A pre-aligner stands on a deck above the electrical bay of our wafer cabinet. Its three lines, a 6 mm cable and two 4 mm tubes, rise through an opening in the deck. They need a support below it that also stops a dropped screw or tool from falling into the switchgear.

Two square steel tubes, 80 mm wide, carry the deck. They belong to the welded, powder-coated frame, and the clear gap between them is 233 mm. Datum is the corner where the left frame rail's inner face meets the rear face of the front tube, level with the tubes' undersides; x points right, y rearward. The opening covers x 0 to 39 and y 0 to 213. The lines arrive from the right at y 123, just above the datum level, and turn up at x 15 to 19. Allow for a hand pressing with 100 N. The bay is dry. Build rate: 60 a year.

This has to catch what falls through the deck and carry three light lines. A flat plate would carry the lines but wouldn't surely keep what it catches: with its right edge open, a screw or tool can bounce or roll off it into the switchgear. So that edge has a wall folded up to 75 mm above the plate's top, where the deck lies at 80 mm. The wall is 231 mm long, to stand between the tubes. The laps under the tubes stop 1 mm short of the bend, so that it folds without tearing. An opening at the wall's foot, 16 mm wide about y 123 and 8 mm high from the plate's top, lets the lines through. It is cut right through the bend, and its edges are deburred.

The plate is laser cut and folded from 3 mm mild steel S235, which welds to the frame's tubes and is powder coated with them. No screws can then work loose above the switchgear.

The plate is 293 mm long and laps 30 mm under each tube, across the 233 mm gap. It is 99 mm wide over the wall and starts 1 mm from the left rail. It therefore reaches 61 mm past the opening's edge, which catches things that fall at a slant and gives the lines a stretch to lie on before they turn up.

It doesn't need the wall for strength. On the flat alone, 92 mm wide, a hand's 100 N in mid-span gives 100 x 233 / 4 / (92 x 3² / 6) = 42 N/mm², against a yield of 235. The corners have a 3 mm radius, so they don't scratch cables or hands.

The part in CadQuery (millimetres):

```python
"""Line tray. Under the deck's notch: carries the aligner's lines, and catches what is dropped. The brief's datum lies at x = -365, y = 462, z = 0."""

import cadquery as cq

TUBE = 80
FRAME_X = 445
INNER_X = FRAME_X - TUBE
DECK_BEARERS = (422, 735)
LINE_TRAY_X, LINE_TRAY_T = (1 - INNER_X, -265), 3
WALL_Y, WALL_TOP = (DECK_BEARERS[0] + TUBE / 2 + 1, DECK_BEARERS[1] - TUBE / 2 - 1), 75  # between the tubes, under the deck
BEND_R, BEND_RELIEF = 3, 1  # inside radius; the laps stop so far short of the bend
FLAT_END = LINE_TRAY_X[1] - LINE_TRAY_T - BEND_R - BEND_RELIEF
LINES_Y, LINES_TOP = (577, 593), 8  # the lines' opening at the wall's foot


def pad(x, y, z, r=0):
    """Extrudes a rectangle between the given limits."""
    body = (
        cq.Workplane("XY", origin=(sum(x) / 2, sum(y) / 2, z[0]))
        .rect(x[1] - x[0], y[1] - y[0])
        .extrude(z[1] - z[0])
    )
    return body.edges("|Z").fillet(r) if r else body


tray = pad((LINE_TRAY_X[0], FLAT_END), (DECK_BEARERS[0] + 10, DECK_BEARERS[1] - 10), (-LINE_TRAY_T, 0), 3)

# The right edge, folded up to keep what is caught
wall = (
    cq.Workplane("XZ", origin=(0, WALL_Y[1], 0))
    .moveTo(FLAT_END, -LINE_TRAY_T)
    .lineTo(FLAT_END + BEND_RELIEF, -LINE_TRAY_T)
    .tangentArcPoint((BEND_R + LINE_TRAY_T, BEND_R + LINE_TRAY_T))
    .lineTo(LINE_TRAY_X[1], WALL_TOP)
    .lineTo(LINE_TRAY_X[1] - LINE_TRAY_T, WALL_TOP)
    .lineTo(LINE_TRAY_X[1] - LINE_TRAY_T, BEND_R)
    .tangentArcPoint((-BEND_R, -BEND_R))
    .lineTo(FLAT_END, 0)
    .close()
    .extrude(WALL_Y[1] - WALL_Y[0])
)
tray = tray.union(wall.edges("|X and >Z").fillet(3))

# The opening goes right through the bend, so that it can be cut in the flat sheet
tray = tray.cut(pad((FLAT_END, LINE_TRAY_X[1] + 1), LINES_Y, (-LINE_TRAY_T - 1, LINES_TOP)))

result = tray
```
